This thumb lever locks poultry shears shut; 200,000 a year are needed. Its screw axis is the datum, with x towards the thumb when released: it turns 59.5° clockwise on a 4.85 mm shoulder, 0.6 mm above the rear blade, and must then press on a flat step 11.1 mm away, square to the 104° direction, which pushes back with 33 N, or 1,050 N if the handles are pulled apart, and varies by 0.3 mm either way. A 2 mm pin standing 1.4 mm above the rear blade, 5.2 mm out at 220°, ends its return; the thumb end carries a plastic button with a 4 mm peg, must pass over a handle collar 9 mm above the rear blade, and takes 50 N sideways or downwards.

I stamp it from 1.52 mm stainless 420 and harden it, since the nose wedges on steel at every use.

The end of the nose is an arc of 11.5 mm radius, centred 1.4 mm off the screw. Turning the latch therefore drives the nose slowly outwards. The slope is 1.4/11.5 = 0.12, so ordinary steel friction should hold it. But this nose alone can't take up the full 10.8 to 11.4 mm: a step nearer than 11.09 mm meets its rounded front corner, where the slope reaches 0.25 and the latch can slip when the handles are pulled apart. I therefore make the latch with two nose radii about the same centre, 11.2 and 11.5 mm, blanked with changeable punches and binned apart. Towards the step, a nose reaches its radius less 0.4 mm at 59° and less 0.1 mm at 72°, so the first takes up steps 10.8 to 11.1 mm away and the second 11.1 to 11.4 mm. The step is measured on the shut shears before the latch goes on; one nearer than 11.1 mm gets the 11.2 mm nose, whose slope is 1.4/11.2 = 0.125. The program builds the 11.5 mm nose, and NOSE_R = 11.2 gives the other. The 4.8 mm nose sees 1,050/7.3 = 144 MPa.

A 60° crank lifts the arm 9.4 mm, which puts its underside 10 mm above the rear blade, clear of the collar. The neck narrows to 5.7 mm; 50 N pressed down 15 mm away gives 750/2.2 = 340 MPa there.

A curved recess in the underside, 2.4 mm wide and 0.9 mm deep, runs over the pin, which enters it by 0.8 mm. The end of the recess is the return stop. Its far end lets the latch turn 78°, since the nose wedges as late as 72°; a recess 10° shorter would meet the pin at 68° and leave steps beyond 11.3 mm unwedged. The round pad has a 4.2 mm hole for the button's peg.

CAD program (FreeCAD, mm):

```python
"""Latch."""

import math
import FreeCAD as App
import Part
from FreeCAD import Vector

PIN_D = 2
OVERTRAVEL = 14  # degrees; on the farthest step the nose wedges 12.5 past LATCH_LOCKED
PARK_R, PARK_ANGLE, PARK_W, PARK_DEPTH = 5.2, 220, 2.4, 0.9  # about the latch screw, in the latch's underside; the pin stands 1.5 d from the blade's edge
LATCH_LOCKED = 59.5
LATCH_T, LATCH_HOLE = 1.52, 5  # sheet; hole
NOSE_R, NOSE_OFFSET, NOSE_W, NOSE_CORNER = 11.5, 1.4, 4.8, 0.8  # the nose's end is an eccentric of 7 degrees, which takes up steps 11.1 to 11.4 from the screw; NOSE_R = 11.2 makes the latch for steps 10.8 to 11.1
CHEEKS, CHEEK_R = [(-1.5, 5.4), (-3, -4.7)], 5
CRANK_X, CRANK_ANGLE, CRANK_RISE, CRANK_R = 4.2, 60, 9.4, (2.3, 4)
CRANK_SIDES = [(-5, 2.9), (-5, 0.7), (-4.4, 4.6), (-4, 6.8)]
PAD_AT, PAD_R = (21.8, 1.5), 6.7
PEG_HOLE = 4.2


def polar(radius, angle):
    turn = math.radians(angle)
    return Vector(radius * math.cos(turn), radius * math.sin(turn), 0)


def round_corners(body, radius, *points):
    middles = [Vector(x, y, LATCH_T / 2) for x, y in points]
    edges = [min(body.Edges, key=lambda edge: edge.CenterOfMass.distanceToPoint(middle)) for middle in middles]
    return body.makeFillet(radius, edges)


def stop_line(radius, pin_angle, width, travel):
    """Start, middle and end of a stop groove's centre line; its first end bears on the pin."""
    start = pin_angle + math.degrees((width - PIN_D) / 2 / radius)
    return [polar(radius, start + (travel + OVERTRAVEL) * k / 2) for k in range(3)]


PARK_LINE = stop_line(PARK_R, PARK_ANGLE, PARK_W, LATCH_LOCKED)


def bend(radius, turn):
    return Vector(radius * math.sin(turn), 0, radius * (1 - math.cos(turn)))


def crank_line():
    """The middle of the latch's sheet through its crank, seen from the side: bend, ramp, bend."""
    low, high = (r + LATCH_T / 2 for r in CRANK_R)
    turn = math.radians(CRANK_ANGLE)
    ramp = (CRANK_RISE - (low + high) * (1 - math.cos(turn))) / math.sin(turn)
    start = Vector(CRANK_X, 0, LATCH_T / 2)
    ramp_start = start + bend(low, turn)
    ramp_end = ramp_start + Vector(math.cos(turn), 0, math.sin(turn)) * ramp
    end = ramp_end + bend(high, turn)
    return [
        Part.Arc(start, start + bend(low, turn / 2), ramp_start).toShape(),
        Part.LineSegment(ramp_start, ramp_end).toShape(),
        Part.Arc(ramp_end, end - bend(high, turn / 2), end).toShape(),
    ]


def latch_foot():
    nose = [(-math.sqrt(NOSE_R**2 - (y + NOSE_OFFSET)**2), y) for y in (NOSE_W / 2, 0, -NOSE_W / 2)]
    corners = [nose[2], CHEEKS[1], *[(CRANK_X, y) for y in CRANK_SIDES[0]], CHEEKS[0], nose[0]]
    outline = Part.Wire([
        Part.Arc(*[Vector(x, y, 0) for x, y in nose]).toShape(),
        *Part.makePolygon([Vector(x, y, 0) for x, y in corners]).Edges,
    ])
    foot = Part.Face(outline).extrude(Vector(0, 0, LATCH_T))
    foot = round_corners(foot, NOSE_CORNER, nose[0], nose[-1])
    foot = round_corners(foot, CHEEK_R, *CHEEKS)
    return foot.cut(Part.makeCylinder(LATCH_HOLE / 2, LATCH_T))


def latch_arm(root_x):
    root, pad = [Vector(root_x, y, 0) for y in CRANK_SIDES[-1]], Vector(*PAD_AT, 0)
    touches = [pad + polar(PAD_R, math.degrees(math.atan2((p - pad).y, (p - pad).x) + side * math.acos(PAD_R / (p - pad).Length)))
               for p, side in zip(root, (1, -1))]
    outline = Part.Wire([
        *Part.makePolygon([touches[1], root[1], root[0], touches[0]]).Edges,
        Part.Arc(touches[0], pad + Vector(PAD_R, 0, 0), touches[1]).toShape(),
    ])
    arm = Part.Face(outline).extrude(Vector(0, 0, LATCH_T))
    arm = arm.cut(Part.makeCylinder(PEG_HOLE / 2, LATCH_T, pad))
    return arm.translated(Vector(0, 0, CRANK_RISE))


def section(edge, at, sides):
    across = edge.tangentAt(at).cross(Vector(0, LATCH_T / 2, 0))
    points = [edge.valueAt(at) + across * up + Vector(0, sides[k], 0) for k, up in ((0, 1), (1, 1), (1, -1), (0, -1))]
    return Part.makePolygon(points + points[:1])


def park_groove():
    start, middle, end = PARK_LINE
    half = PARK_W / 2 / PARK_R
    inner, outer = 1 - half, 1 + half
    start_tip = start + Vector(start.y, -start.x, 0) * half
    end_tip = end + Vector(-end.y, end.x, 0) * half
    outline = Part.Wire([
        Part.Arc(start * outer, middle * outer, end * outer).toShape(),
        Part.Arc(end * outer, end_tip, end * inner).toShape(),
        Part.Arc(end * inner, middle * inner, start * inner).toShape(),
        Part.Arc(start * inner, start_tip, start * outer).toShape(),
    ])
    return Part.Face(outline).extrude(Vector(0, 0, PARK_DEPTH))


crank = crank_line()
latch = latch_foot()
for edge, start, end in zip(crank, CRANK_SIDES, CRANK_SIDES[1:]):
    sections = [section(edge, edge.FirstParameter, start), section(edge, edge.LastParameter, end)]
    latch = latch.fuse(Part.Wire(edge).makePipeShell(sections, True, False))
latch = latch.fuse(latch_arm(crank[-1].valueAt(crank[-1].LastParameter).x)).cut(park_groove())

result = latch.removeSplitter()
Part.show(result)
```
